Each driven wheel of an indoor robot slides onto its axle with a key. Something must hold it there and close the hub's bore.
- Hub: aluminium, with a flat end face 52 mm across. Its bore is 15 mm, and the keyway reaches 9.8 mm from the axis.
- Axle: its end lies 2 mm inside the hub's face and has an M6 thread, 14 mm deep.
- The wheel may be pulled off sideways with 330 N; the key takes the torque.
- Shoes and cables come near the turning wheel, so nothing should catch.
- Floors are washed.
- 40 a year.

The axle ends 2 mm short of the hub's face, so a plate drawn up by one M6 screw presses on the hub alone and always clamps it.

I turn it from 6061 bar, which stands floor water without a coating. It is 36 mm across, which covers the keyway and leaves a ring about 8 mm wide to bear on the hub.

It is 5 mm thick, so a countersunk head sinks in flush, with 1.6 mm of straight hole left below it. An M6 × 16 screw then has 16 - 5 - 2 = 9 mm in the axle, one and a half diameters, far more than 330 N asks.

The head is 13.4 mm wide, nearly as wide as the 15 mm bore below, so the screw's pull hardly bends the plate. A 2 mm chamfer round the rim leaves no edge to catch.

CAD program (FreeCAD, mm):

```python
"""Hub cap."""

import FreeCAD as App
import Part
from FreeCAD import Vector

CLEAR = {3: 3.4, 4: 4.5, 5: 5.5, 6: 6.6, 8: 9}  # ISO 273 clearance holes
SINK = 2.24  # ISO 10642 head, in screw diameters
CAP_D, CAP_T = 36, 5


def half_section(points):
    """A face of (radius, z) points, to revolve about Z."""
    corners = [Vector(r, 0, z) for r, z in points]
    return Part.Face(Part.makePolygon(corners + corners[:1]))


def chamfered(points):
    """An outline whose corners (radius, z, chamfer) are cut off."""
    outline = []
    for before, (r, z, *cut), after in zip([points[-1], *points], points, [*points[1:], points[0]]):
        corner = Vector(r, z, 0)
        ends = [corner + (Vector(p[0], p[1], 0) - corner).normalize() * cut[0] for p in (before, after)] if cut else [corner]
        outline += [(end.x, end.y) for end in ends]
    return outline


CAP_PROFILE = [(CLEAR[6] / 2, 0), (CAP_D / 2, 0), (CAP_D / 2, CAP_T, 2), (SINK * 3, CAP_T), (CLEAR[6] / 2, CAP_T - SINK * 3 + CLEAR[6] / 2)]

result = half_section(chamfered(CAP_PROFILE)).revolve(Vector(0, 0, 0), Vector(0, 0, 1), 360)
Part.show(result)
```
